At the top of a drive unit's suspension, each of two spring struts stands 20 mm inboard of its bracket, and a spacer must fill that gap on the common 24.94 mm pin. On one side it meets the flat bracket; on the other, the end of the strut's steel sleeve, 32 mm outside and 25.1 mm inside with 0.5 mm chamfers. The pin's screw clamps the row with up to 25 kN, so that the sleeve stands still and the strut's rubber bush takes the swing. The strut's eye is 52 mm across, and its nearer face is 9 mm from the spacer. The place is open to rain, and 400 spacers are needed a year.

This is a compression ring, so the narrowest contact decides the material. Inside the chamfers the sleeve touches a ring of 26.2 to 31 mm, or 216 mm². The clamp force presses on it with 25,000 / 216 = 116 MPa, which aluminium 6061-T6 takes without yielding. Turned from bar, it needs no paint on its clamped faces.

The length is the 20 mm gap. A bore of 25.2 mm slides over the pin with 0.26 mm to spare, so the ring can be held in place while the pin is pushed through.

The outside is 56 mm, wider than the 52 mm eye. If the rubber fails, the eye meets a flat face and cannot slip over the spacer. All edges have 0.5 mm chamfers.

CAD program (build123d, mm):

```python
"""Outer spacer."""

import math
from build123d import *

LEAD = 0.5  # lead-in chamfer
ARM_X = 86
BRACKET_X = 106
PIN_D = 25
SPACER_D = 56
VIA = "via"


def outline(corners, plane=Plane.XY):
    """A face through corners (u, v). A third number chamfers the corner, or rounds it if negative; (VIA, u, v) bends a side into an arc."""
    spots = [Vector(*c[1:3]) if c[0] == VIA else Vector(*c[:2]) for c in corners]
    path = []
    for k, corner in enumerate(corners):
        here = spots[k]
        if corner[0] == VIA or len(corner) == 2:
            path.append((here, corner[0] == VIA))
            continue
        back, on = (spots[k - 1] - here).normalized(), (spots[(k + 1) % len(spots)] - here).normalized()
        half, size = math.acos(back.dot(on)) / 2, abs(corner[2])
        leg = size if corner[2] > 0 else size / math.tan(half)
        crest = [] if corner[2] > 0 else [(here + (back + on).normalized() * (size / math.sin(half) - size), True)]
        path += [(here + back * leg, False), *crest, (here + on * leg, False)]
    edges = []
    for k, (start, bent) in enumerate(path):
        (second, arc), (third, _) = path[(k + 1) % len(path)], path[(k + 2) % len(path)]
        if not bent and (second - start).length > 1e-6:
            edges.append(Edge.make_three_point_arc(start, second, third) if arc else Edge.make_line(start, second))
    return plane * Face(Wire(edges))


def profile(*corners):
    """The half section of a round piece: corners (radius, z)."""
    return outline(corners, Plane.XZ)


def ring_profile(bore, outside, z0, z1, edge=LEAD):
    more = (edge,) if edge else ()
    return profile((bore / 2, z0, *more), (outside / 2, z0, *more), (outside / 2, z1, *more), (bore / 2, z1, *more))


bore_d = PIN_D + 0.2
outside = SPACER_D
length = BRACKET_X - ARM_X
edge = LEAD

with BuildPart() as ring:
    revolve(ring_profile(bore_d, outside, 0, length, edge), Axis.Z)

result = ring.part
```
